Carry a compressor unit's mains parts in the cabinet's upper left. Datum: the tray's lower right edge at the front wall's inner face; x left, y back, z up, mm.

The rear wall is at y 379, the cover at x 115 and z 178. Both walls have M4 studs at x 72, z -12 and x -12, z 140. The lid fits over 107.5 x 170; its M4 screws are at y 53 and 323, on top at x 10.5 and on the left at z 10.5.

Standing, (x,y): transformer, 2.8 kg, M4 on 84x62 about (54,86); capacitor M8 (81,151); earth studs M5 (42,361), (27,361), (12,361).

On the right side, (y,z): rail M4 (183,83), (303,83); board M3 on 90x60 about (108,125); capacitor M8 (337,73); earth studs M5 (31,33), (345,137); 20 mm gland (303,147) and bushing (29,105).

Heat 24 W, room 38 °C. 400 a year.

Everything stands on a floor or hangs on one wall, so the tray is a single sheet folded into those two faces. The lid and the cabinet's walls close the rest, and the open sides give free access for wiring. Galvanised steel of 1.52 mm needs no paint, so the earth studs meet bare metal.

The free edges carry 18 mm lips, which stiffen them and take the lid's screws. The floor's lip alone could carry half the transformer, 14 N, at about 11 MPa.

The tray is 372 mm long and stops 3.6 mm short of each wall. At both ends a 30 mm tab bends down from the floor and another turns outward from the wall, to meet the four studs. The tabs and lips are bent first and the wall last, while the press can still reach them.

Screws go into clinch nuts or pressed-in standoffs; of what the tray carries, only the capacitors and the cable gland need a spanner outside. Eleven slots of 30 x 4 mm in the floor let cool air in.

The model, in build123d:

```python
"""Electrics tray. The origin lies on the outer corner between floor and wall, 6.68 mm in front of the front wall's inner face.
Here x runs right, against the brief's x; y runs back and z up."""

from build123d import *

UP = (0, 0, 1)
DOWN = (0, 0, -1)
LEFT = (-1, 0, 0)
BACK = (0, 1, 0)
CUT = Mode.SUBTRACT
THIN, MEDIUM, THICK = 1.52, 1.9, 3.04  # steel sheet
BEND_R = {THIN: 1.5, MEDIUM: 2, THICK: 3}  # inside radius
CLEAR = {3: 3.4, 4: 4.5, 5: 5.5, 6: 6.6, 8: 8.5}
CLINCH = {3: (4.2, 6.3, 1.5), 4: (5.4, 7.9, 2), 5: (6.4, 8.7, 2), 6: (8.7, 11, 4)}  # shank, body, height
CABLE_GLAND_D = 20  # entry thread, major diameter
DEPTH = 390
FASCIA_Y = 2.5
FASCIA_T = 2.66
WALL_Y = FASCIA_Y + FASCIA_T  # outer face of the front wall
FRONT_IN = WALL_Y + THIN
REAR_OUT = DEPTH - FASCIA_Y
REAR_IN = REAR_OUT - THIN
VENT, VENT_PITCH = (30, 4), 12
BOX_INLETS = ((255, -190, 11),)
CUTOUT_PLAY = 0.2
BOX_LEFT, BOX_RIGHT, BOX_FLOOR, BOX_TOP, BOX_LIP = -215.5, -108, 235, 405, 18
BOX_END_GAP, TAB_W, TAB_L, TAB_HOLE = 3.6, 30, 20, 12
BOX_STUDS = [(-180, BOX_FLOOR - TAB_HOLE), (BOX_RIGHT + TAB_HOLE, 375)]
LID_SCREW_Y = (60, DEPTH - 60)
LID_SCREW_IN = 10.5
DIN_Y, DIN_Z, DIN_L, DIN_SCREWS = 250, 318, 156, 120  # EN 60715 rail 35 x 7.5
STOP_W, CONTACTOR_W, BREAKER_W, CURRENT_RELAY_W, TERMINAL_W, TERMINALS = 8, 45, 54, 17.5, 5.2, 3
CONTACTOR_Y = DIN_Y - DIN_L / 2 + 5 + STOP_W + CONTACTOR_W / 2
BREAKER_Y = CONTACTOR_Y + (CONTACTOR_W + BREAKER_W) / 2
CURRENT_RELAY_Y = BREAKER_Y + (BREAKER_W + CURRENT_RELAY_W) / 2
TERMINAL_Y = [CURRENT_RELAY_Y + CURRENT_RELAY_W / 2 + (k + 0.5) * TERMINAL_W for k in range(TERMINALS)]
MOTOR_GLAND_AT, BUSHING_AT, BUSHING_D = (sum(TERMINAL_Y) / TERMINALS, 382), (36, 340), 20  # (y, z): ways out for the motor cable and the sensors' wires
BOARD_AT = (115, 360)
BOARD_HOLES = (90, 60)
TRANSFORMER_AT = (-162, 93)
TRANSFORMER_HOLES = (84, 62)
RUN_CAPACITOR_AT = (-189, 158)
PHASE_CAPACITOR_AT = (344, 308)
EARTH_AT = [(x, 368) for x in (-150, -135, -120)]
BOND_Y = (38, DEPTH - 38)
BOND_Z = (268, 372)


def corners(size):
    return [(x * size[0] / 2, y * size[1] / 2) for x in (-1, 1) for y in (-1, 1)]


TRANSFORMER_SCREWS = [(TRANSFORMER_AT[0] + x, TRANSFORMER_AT[1] + y) for x, y in corners(TRANSFORMER_HOLES)]
DIN_SCREWS_AT = [(DIN_Y + y * DIN_SCREWS / 2, DIN_Z) for y in (-1, 1)]
STANDOFFS_AT = [(BOARD_AT[0] + y, BOARD_AT[1] + z) for y, z in corners(BOARD_HOLES)]


def rod(d, start, way, length, mode=Mode.ADD):
    with Locations(Plane(start, z_dir=way)):
        Cylinder(d / 2, length, align=(Align.CENTER, Align.CENTER, Align.MIN), mode=mode)


def bore(d, start, way, depth):
    rod(d, start, way, depth, CUT)


def holes(d, places, z0, z1):
    with Locations([(*at, (z0 + z1) / 2) for at in places]):
        Cylinder(d / 2, z1 - z0, mode=CUT)


def fold(plane, line, t, start, end, r=None):
    """Folded sheet: line is the middle of its section on the plane; it runs from start to end along the plane's normal."""
    middle = (r or BEND_R[t]) + t / 2
    with BuildSketch(plane.offset(start), mode=Mode.PRIVATE) as section:
        with BuildLine(mode=Mode.PRIVATE) as path:
            FilletPolyline(*line, radius=middle)
        for edge in path.edges():
            sides = [[round(edge @ k + (edge % k).cross(Vector(UP)) * side, 6) for k in (0, 0.5, 1)] for side in (t / 2, -t / 2)]
            with BuildLine():
                for a, b, c in sides:
                    Line(a, c) if edge.geom_type == GeomType.LINE else ThreePointArc(a, b, c)
                Line(sides[0][0], sides[1][0])
                Line(sides[0][2], sides[1][2])
            make_face()
    extrude(section.sketch, end - start, dir=plane.z_dir)


def vents(plane, rows):
    """Slots through a thin sheet that has one face on the plane; the rows run along its x axis."""
    with BuildSketch(plane, mode=Mode.PRIVATE) as slots:
        for x, y, count in rows:
            with Locations((x, y)), GridLocations(VENT_PITCH, 0, count, 1):
                SlotOverall(*VENT, rotation=90)
    extrude(slots.sketch, THIN, both=True, mode=CUT)


left, top, mid = BOX_LEFT - BOX_RIGHT + THIN / 2, BOX_TOP - BOX_FLOOR - THIN / 2, THIN / 2
floor_tab, wall_tab = BOX_STUDS[0][0] - BOX_RIGHT, BOX_STUDS[1][1] - BOX_FLOOR
with BuildPart() as tray:
    fold(Plane.XZ, [(left, BOX_LIP), (left, mid), (-mid, mid), (-mid, top), (-BOX_LIP, top)], THIN, BOX_END_GAP - REAR_IN, -FRONT_IN - BOX_END_GAP)
    for y in (FRONT_IN + mid, REAR_IN - mid):
        fold(Plane.YZ, [(DEPTH / 2, mid), (y, mid), (y, -TAB_L)], THIN, floor_tab - TAB_W / 2, floor_tab + TAB_W / 2)
        fold(Plane.XY, [(-mid, DEPTH / 2), (-mid, y), (TAB_L, y)], THIN, wall_tab - TAB_W / 2, wall_tab + TAB_W / 2)
    for x, z in BOX_STUDS:
        bore(CLEAR[4], (x - BOX_RIGHT, 0, z - BOX_FLOOR), BACK, DEPTH)
    for d, places in ((CLINCH[4][0], TRANSFORMER_SCREWS), (CLEAR[8], [RUN_CAPACITOR_AT]), (5, EARTH_AT)):
        holes(d, [(x - BOX_RIGHT, y) for x, y in places], 0, THIN)
    for d, places in ((CLINCH[4][0], DIN_SCREWS_AT), (CLINCH[3][0], STANDOFFS_AT), (5, zip(BOND_Y, BOND_Z)), (CLEAR[8], [PHASE_CAPACITOR_AT]),
                      (CABLE_GLAND_D + CUTOUT_PLAY, [MOTOR_GLAND_AT]), (BUSHING_D + CUTOUT_PLAY, [BUSHING_AT])):
        for y, z in places:
            bore(d, (0, y, z - BOX_FLOOR), LEFT, THIN)
    for y in LID_SCREW_Y:
        bore(CLINCH[4][0], (-LID_SCREW_IN, y, top - mid), UP, THIN)
        bore(CLINCH[4][0], (left + mid, y, LID_SCREW_IN), LEFT, THIN)
    vents(Plane((-BOX_RIGHT, 0, 0), x_dir=BACK, z_dir=DOWN), BOX_INLETS)

result = tray.part
```
